The face to which users screw their grippers, at the end of a 10 kg robot arm.

- Tool side to ISO 9409-1-50-4-M6: 63 mm rim, 31.5 mm centring recess, four M6 on a 50 mm circle and a 6 mm dowel hole on the same circle.
- Datum: the output face of the last reducer, 63 mm across. It has a 20 mm bore in the middle, which must be closed, and eight M4 threads evenly spaced on a 45 mm circle, the first at 22.5° from the dowel hole.
- A 4 mm pin stands 5 mm out of that face at radius 22.5, opposite the dowel hole. It sets the angle only.
- The tool's face may lie at most 12 mm in front of the datum, and nothing may stand proud of it.
- Loads: 74 N m of bending and 43 N m of torque at the drives' peaks.
- Grippers are changed often; splashes. 600 a year.

Bare threads and a fit that see frequent tool changes rule out paint and soft metal. Stainless 303 resists splashes and machines well, so the flange is turned from it, drilled, slotted and passivated.

It is 10 mm thick. The 31.5 mm recess is 6 deep, and behind it a spigot of 20 mm reaches 3 mm into the reducer's bore, which centres the flange and covers the bore. With 0.04 mm of play it does not seal, so a ring of flange sealant goes on the joint, inside the M4 screws. The M6 holes are drilled right through, but tapped only 8 mm deep. With thread all the way, a gripper screw that reaches in more than 10 mm would press on the reducer's face and force the flange off its M4 screws. Here it jams in the last 2 mm, where the thread runs out, and doesn't get to that face. A jammed screw leaves the gripper loose, so the arm's manual must limit the reach to 8 mm.

Eight M4 heads sit in 8 mm counterbores, 0.5 mm under the face. At 22.5° they fall between the tool's holes, with about 2.6 mm of metal left.

To carry 43 N m by friction, each needs 43 / (8 × 0.12 × 0.0225) = 2 kN of clamping, or 230 MPa in an M4. Bending adds 4 × 74 / (8 × 0.045) = 0.8 kN.

The pin enters a slot along the radius, 0.04 mm wider than itself, so it clocks the flange without disturbing the spigot.

The model, in build123d:

```python
"""Tool flange."""

import math
from dataclasses import dataclass, replace
from build123d import *

WAYS = {"+X": (1, 0, 0), "-X": (-1, 0, 0), "+Y": (0, 1, 0), "-Y": (0, -1, 0), "+Z": (0, 0, 1), "-Z": (0, 0, -1)}
PITCH = {3: 0.5, 4: 0.7, 5: 0.8, 6: 1, 8: 1.25, 10: 1.5, 12: 1.75}  # ISO 261, coarse
CLEARANCE = {3: 3.4, 4: 4.5, 5: 5.5, 6: 6.6, 8: 9, 10: 11, 12: 13.5}  # ISO 273, medium
CAP_HEAD = {3: (5.5, 2.5), 4: (7, 3), 5: (8.5, 4), 6: (10, 5), 8: (13, 6), 10: (16, 8), 12: (18, 10)}  # ISO 4762: head, key
BONDED_SEAL = (3.6, 7.5, 1)  # bore, diameter, thickness; not used on this part
WASHER = {4: (4.3, 8, 1), 5: (5.3, 10, 1), 8: (8.4, 16, 1.6), 10: (10.5, 20, 2)}  # bore, diameter, thickness; this part's screws have none
LARGE_DRILL = 13  # above it, drills come in half millimetres
REAMER_SHORT = 1  # of the drill's cone
HOME = Location()


def spot(way, x=0, y=0, z=0):
    """A place on a face that looks that way."""
    return Location(Plane((x, y, z), x_dir=WAYS["+Y" if "X" in way else "+X"], z_dir=WAYS[way]))


def polar(r, angle, centre=(0, 0)):
    return centre[0] + r * math.cos(math.radians(angle)), centre[1] + r * math.sin(math.radians(angle))


def spaced(count, first=0):
    return [first + k * 360 / count for k in range(count)]


def spots(way, level, points):
    """Places on one face; the points are its other two coordinates, in the order x, y, z."""
    k = "XYZ".index(way[1])
    return [spot(way, *p[:k], level, *p[k:]) for p in points]


def bolt_circle(way, level, d, angles, centre=(0, 0)):
    return spots(way, level, [polar(d / 2, a, centre) for a in angles])


@dataclass(frozen=True)
class Seat:
    """A round machined face or bore: its floor lies at `at`, and it is clear for `height` above."""
    name: str
    at: Location
    d: float
    height: float
    lead: float = 0  # lead-in chamfer of a bore that fits, H7


@dataclass(frozen=True)
class Flat:
    """An oblong machined face."""
    name: str
    at: Location
    length: float
    width: float
    height: float
    corner: float = 10  # radius that the end mill leaves


@dataclass(frozen=True)
class Holes:
    """Drilled holes, with a thread, or with a spot face or counterbore `sink` high above their mouths."""
    name: str
    at: list
    d: float
    depth: float
    thread: float = 0
    pitch: float = 0
    thread_depth: float = 0
    sink_d: float = 0
    sink: float = 0
    point: float = 140  # of the drill
    reamed: bool = False  # H7

    def drilled(self):
        """The drill leaves stock for a reamer."""
        return round(self.d - (0.5 if self.d > LARGE_DRILL else 0.2), 1) if self.reamed else self.d

    def tip(self):
        return self.drilled() / 2 / math.tan(math.radians(self.point / 2))

    def threads(self):
        return [{"male": False, "d": self.thread, "pitch": self.pitch, "from": tuple(p.position), "to": tuple((p * Pos(Z=-self.thread_depth)).position)} for p in self.at]


def tapped_holes(name, at, size, depth, pitch=None, **sink):
    pitch = pitch or PITCH[size]
    return Holes(name, at, round(size - pitch + 0.01, 1), depth + math.ceil(2.5 * pitch), size, pitch, depth, **sink)


@dataclass(frozen=True)
class Screws:
    """Socket screws whose heads bear at `at`, in the frame of their body, and which clamp `grip`, their washers included."""
    name: str
    body: str
    size: int
    length: int
    grip: float
    at: list
    finish: str = "zinc steel"
    washer: bool = False

    def seats(self):
        return [p * Pos(Z=-WASHER[self.size][2]) for p in self.at] if self.washer else self.at

    def clear(self, place=HOME, sink=0, sink_d=0, behind=False):
        mouths = [p * spot("-Z", z=-self.grip) for p in self.at] if behind else self.seats()
        bearing = WASHER[self.size][1] if self.washer else CAP_HEAD[self.size][0]
        return Holes(self.name, [place.inverse() * p for p in mouths], CLEARANCE[self.size], self.grip + 1, sink_d=sink_d or bearing + 2, sink=sink)

    def under_seals(self):
        return replace(self, grip=self.grip - BONDED_SEAL[2], at=[p * Pos(Z=-BONDED_SEAL[2]) for p in self.at])

    def tapped(self, place=HOME, depth=0, **sink):
        depth = depth or math.ceil(self.length - self.grip + 1.6 * PITCH[self.size])
        return tapped_holes(self.name, [place.inverse() * p * Pos(Z=-self.grip) for p in self.at], self.size, depth, **sink)


@dataclass(frozen=True)
class Dowel:
    """A parallel pin that clocks a flange: `at` lies in the joint, in the frame of its body, and looks out of the piece that it is pressed into."""
    name: str
    body: str
    piece: str
    d: int
    length: int
    at: Location

    def hole(self, place=HOME):
        return Holes(self.name, [place.inverse() * self.at], self.d, self.length / 2 + 2, reamed=True)

    def mate(self, place=HOME):
        return replace(self, at=self.at * Rot(X=180)).hole(place)

    def slot(self, place=HOME):
        """In place of the mating hole, along the flange's radius: the pilot centres, and the pin only clocks."""
        depth = self.length / 2 + 1
        return Flat(f"slot of the {self.name}", place.inverse() * self.at * spot("-Z", z=depth), self.d + 2 * DOWEL_ROOM, self.d + SLIP, depth, DOWEL_CORNER[self.d])


@dataclass(frozen=True)
class Steps:
    """A turned shape that begins at `start`: (diameter, where it ends) for each step outside and inside."""
    start: float
    outside: list
    inside: list = ()
    edge: float = 0.5  # chamfer on every outer corner

    def line(self, inner=False):
        """The (diameter, z) corners of the outside or of the bore."""
        steps, way, z, points = self.inside if inner else self.outside, -1 if inner else 1, self.start, []
        for k, (d, end) in enumerate(steps):
            before, after = (j not in range(len(steps)) or way * (d - steps[j][0]) > 2 * self.edge for j in (k - 1, k + 1))
            points += [(d - 2 * way * self.edge, z), (d, z + self.edge)] if before else [(d, z)]
            points += [(d, end - self.edge), (d - 2 * way * self.edge, end)] if after else [(d, end)]
            z = end
        return points or [(0, self.start), (0, self.outside[-1][1])]

    def section(self):
        return self.line() + self.line(inner=True)[::-1]


FLANGE_X = 130  # from the wrist's hinge to the tool's face
SLIP = 0.04
DOWEL_ROOM, DOWEL_CORNER = 1, {4: 1.7, 8: 3.3}  # room at each end of a dowel's slot, and the radius that the end mill leaves
TOOL_FLANGE = Steps(-3, [(20 - SLIP, 0), (63, 10)])  # ISO 9409-1-50-4-M6; it shuts the reducer's bore
TOOL_CIRCLE, OUTPUT_CIRCLE = 50, 45  # of the tool's screws, and of the flange's own
TOOL_PLACE = spot("+X", FLANGE_X - TOOL_FLANGE.outside[-1][1])
TOOL_SCREWS = Screws("Tool flange screw", "flange", 4, 12, 5.5, [TOOL_PLACE * p for p in bolt_circle("+Z", 5.5, OUTPUT_CIRCLE, spaced(8, 22.5))])
J6_DOWEL = Dowel("J6 dowel", "flange", "J6 reducer flexspline", 4, 10, TOOL_PLACE * spot("+Z", -OUTPUT_CIRCLE / 2))


def bore(name, mouth, d, depth, lead=0.5):
    return Seat(name, mouth * Pos(Z=-depth), d, depth, lead)


TOOL_RECESS = bore("recess for the tool", Pos(Z=10), 31.5, 6)
TOOL_HOLES = tapped_holes("Tool", bolt_circle("+Z", 10, TOOL_CIRCLE, spaced(4, 45)), 6, 8)  # the thread ends 2 short of the reducer's face, and stops a screw that is too long
TOOL_DOWEL = Holes("Tool dowel", bolt_circle("+Z", 10, TOOL_CIRCLE, [0]), 6, 12, reamed=True)
CUT = Mode.SUBTRACT


def turned(points, at=HOME, mode=Mode.ADD, blends=()):
    """Revolves (diameter, z) points about the z of `at`; blends are (point, radius)."""
    with BuildSketch(Plane(at * Rot(X=90))) as section:
        Polygon(*[(d / 2, z) for d, z in points], align=None)
        for (d, z), radius in blends:
            fillet(section.vertices().sort_by_distance((d / 2, z, 0))[0], radius)
    revolve(section.sketch, Axis(at), mode=mode)


def slab(at, size, z0, z1, corner, mode=Mode.ADD, taper=0):
    """A rounded rectangle about `at`, extruded from z0 to z1."""
    with BuildSketch(Plane(at).offset(z0)) as plan:
        RectangleRounded(*size, corner)
    extrude(plan.sketch, z1 - z0, taper=taper, mode=mode)


def machine(*features):
    """Cuts seats, flats and holes."""
    for f in features:
        if isinstance(f, Flat):
            slab(f.at, (f.length, f.width), 0, f.height, f.corner, CUT)
        elif isinstance(f, Seat):
            mouth = [(f.d, f.height - f.lead), (f.d + 2 * f.lead, f.height)] if f.lead else [(f.d, f.height)]
            turned([(0, 0), (f.d, 0), *mouth, (0, f.height)], f.at, CUT)
        else:
            top = [(0, f.sink), (f.sink_d, f.sink), (f.sink_d, 0)] if f.sink else [(0, 0)]
            d, depth = (f.thread, f.thread_depth) if f.thread else (f.d, f.depth - REAMER_SHORT)
            core = f.drilled() if f.d > LARGE_DRILL else f.d
            upper = [(d, 0), (d, -depth), (core, -depth)] if core < d else [(d, 0)]
            with BuildPart(mode=Mode.PRIVATE) as drill:
                turned([*top, *upper, (core, -f.depth), (0, -f.depth - f.tip())])
            with Locations(*f.at):
                add(drill.part, mode=CUT)


def turned_piece(steps, *holes):
    with BuildPart() as piece:
        turned(steps.section())
        machine(*holes)
    return piece.part


TOOL_FLANGE_HOLES = [TOOL_SCREWS.clear(TOOL_PLACE, sink=5, sink_d=8), TOOL_HOLES]
TOOL_FLANGE_SLOT = J6_DOWEL.slot(TOOL_PLACE)

result = turned_piece(TOOL_FLANGE, TOOL_RECESS, *TOOL_FLANGE_HOLES, TOOL_DOWEL, TOOL_FLANGE_SLOT)
```
